- Joins a removable load deck to a robot's frame. One sits near the front, one near the rear, each facing a fixed steel bar on the frame.
- Datum: the line of the fixings, 18 mm below the deck's ribs, and the centre line.
- The ribs are steel tubes running lengthwise, centred at 0, 85 and 185 mm to each side; the outer faces of the last are 195 mm out.
- Front: four captive M6 screws at 115 and 155 mm to each side. Their sleeves have a 14 mm collar and press 4 mm deep into a reamed 10 mm hole. One locating pin sits at 0.
- Rear: two pins, 90 mm to each side, no screws. Pin roots are 8 mm across and 4 long, steel.
- Up to 300 N up or down at each end. 400 a year.

Both ends need a stiff strip under the ribs with holes on one line. I make one piece for both: it has the screw holes and all three pin places, and the rear one leaves its screw holes empty. One drawing and one jig then serve 400 a year.

It is S235, laser-cut, 390 x 30 x 6 mm, set on edge and welded under every rib. It ends flush with the outer ribs. On edge it is stiff the way the load acts: 300 N midway between two ribs 100 mm apart bends it with 7.5 N m, about 10 MPa across a screw hole.

The 6 mm thickness suits the fixings. A sleeve presses in 4 mm deep, and a pin's 4 mm root leaves 2 mm behind it for a plug weld. The pin holes are 8.2 mm. The sleeve holes are drilled and reamed to 10 mm, because a laser-cut edge is too rough for a press fit.

The bar reaches 12 mm below the line of the fixings, which leaves 7 mm of steel under each sleeve hole. The 14 mm collars reach only 7 mm below that line, so they seat fully.

CAD program (CadQuery, mm):

```python
"""Deck bar."""

import cadquery as cq

DECK_Z = 220
SKIN = 2  # sheet of shell, deck and light brackets
WELD_GAP = 0.1
BEARER, BEARER_T = (390, 30), 6
DECK_SCREW_XS = (-155, -115, 115, 155)
DECK_SCREW_Z = 180
FERRULE_HOLE = 10
DECK_PIN_ROOT = (8, 4)
REAR_PIN_X = 90
RIB_H = 20
RIB_Z = DECK_Z - SKIN - RIB_H
screw_hole = FERRULE_HOLE
pin_hole = DECK_PIN_ROOT[0] + 2 * WELD_GAP

bar = (
    cq.Workplane("XY", origin=(0, RIB_Z - DECK_SCREW_Z - BEARER[1] / 2, 0))
    .box(*BEARER, BEARER_T, centered=(True, True, False))
    .edges("|Z")
    .fillet(2)
    .faces(">Z")
    .workplane(origin=(0, 0, BEARER_T))
    .pushPoints([(x, 0) for x in DECK_SCREW_XS])
    .hole(screw_hole)
    .faces(">Z")
    .workplane(origin=(0, 0, BEARER_T))
    .pushPoints([(x, 0) for x in (-REAR_PIN_X, 0, REAR_PIN_X)])
    .hole(pin_hole)
)

result = bar
```
